To feed the diamonds that dress a grinding wheel, a screw of 3 mm pitch moves a ram 30 mm against about 50 N; seen from the front, it turns anticlockwise to send the ram forward. It runs in an 18 mm thick iron cap with a 16 mm bore. From the cap's front face the ram's rear end moves between 10 and 40 mm forward, with a 20 mm trapezoidal bronze nut in its first 36 mm and a 22 mm bore in front of that, 110 mm deep in all; behind the cap sits a belt pulley of 10 mm bore, 33 mm long, with a set screw. The screw must be held endwise both ways, in oil mist and abrasive dust, and 40 are made a year.

Anticlockwise turning has to push the nut forward, which calls for a left-hand thread: Tr20x3.

The cap holds the screw both ways. In front of it is a 32 mm collar, and behind it the pulley's hub stops against the step from 16 to 10 mm. The journal between them is 18.15 mm long, so the 18 mm cap has 0.15 mm of end play and cannot bind. The collar's front stands 6 mm from the cap, 4 mm short of the ram at its rearmost.

An undercut beside the collar lets the threading tool run out, and the thread starts 12 mm from the cap. The nut therefore keeps 34 of its 36 mm engaged even with the ram right back. The tip, 110 mm from the cap, then still has 10 mm to the bottom of the ram's bore. A flat on the 10 mm end takes the pulley's set screw.

The screw is turned from 42CrMo4 and nitrided against the dust, and its journal is ground to 15.96 mm.

CAD program (build123d, mm):

```python
"""Dresser screw. Its axis is z, which points forward; the cap's front face is at z = -585."""

from build123d import *

RING_U = (-560, -420)
CHEEK = 25
ADD = Mode.ADD
CUT = Mode.SUBTRACT
FORE = (1, 0, 0)
RIGHT = (0, 1, 0)
UP = (0, 0, 1)


def about(middle, width):
    return middle - width / 2, middle + width / 2


def across(axis, station):
    """The sketch plane square to an axis; its coordinates are (y, z), (x, z) or (x, y)."""
    return {"X": Plane.YZ.offset(station), "Y": Plane.XZ.offset(-station), "Z": Plane.XY.offset(station)}[axis]


def outline(plane, corners):
    """A polygon of (u, v) or (u, v, radius) corners."""
    with BuildSketch(plane) as sketch:
        Polygon(*[c[:2] for c in corners], align=None)
        for u, v, *radius in corners:
            if radius and radius[0]:
                fillet(sketch.vertices().sort_by_distance((u, v, 0))[0], radius[0])
    return sketch.sketch


def rect(u, v, r=0):
    return [(u[0], v[0], r), (u[1], v[0], r), (u[1], v[1], r), (u[0], v[1], r)]


def push(sketch, axis, span, mode=ADD):
    extrude(sketch, amount=span[1] - span[0], dir={"X": FORE, "Y": RIGHT, "Z": UP}[axis], mode=mode)


def prism(axis, span, corners, mode=ADD):
    push(outline(across(axis, span[0]), corners), axis, span, mode)


def block(x, y, z, mode=ADD, r=0):
    prism("Z", z, rect(x, y, r), mode)


def turned(corners, mode=ADD, axis=Location()):
    """A solid of revolution from (radius, station) corners."""
    revolve(outline(Plane.XZ, corners).moved(axis), Axis.Z.located(axis), mode=mode)


def stepped(start, *steps, bore=0, edge=0.5, mode=ADD, axis=Location()):
    """A shaft or ring from (diameter, end) steps, with its two ends chamfered."""
    corners, z = [], start
    for d, end in steps:
        corners += [(d / 2, z), (d / 2, end)]
        z = end
    if edge:
        first, last = corners[0][0], corners[-1][0]
        corners = [(first - edge, start), (first, start + edge), *corners[1:-1], (last, z - edge), (last - edge, z)]
    turned([(bore / 2, start), *corners, (bore / 2, z)], mode, axis)


RAM_REAR = RING_U[0] + 15

rear = RING_U[0] - CHEEK
with BuildPart() as screw:
    stepped(rear - 52, (10, rear - 18.1), (15.96, rear + 0.05), (32, rear + 6), (20, RAM_REAR + 70))
    turned(rect((8, 11), (rear + 6, rear + 12)), CUT)
    block(about(0, 10), (4, 6), (rear - 52, rear - 20), CUT)

result = screw.part
```
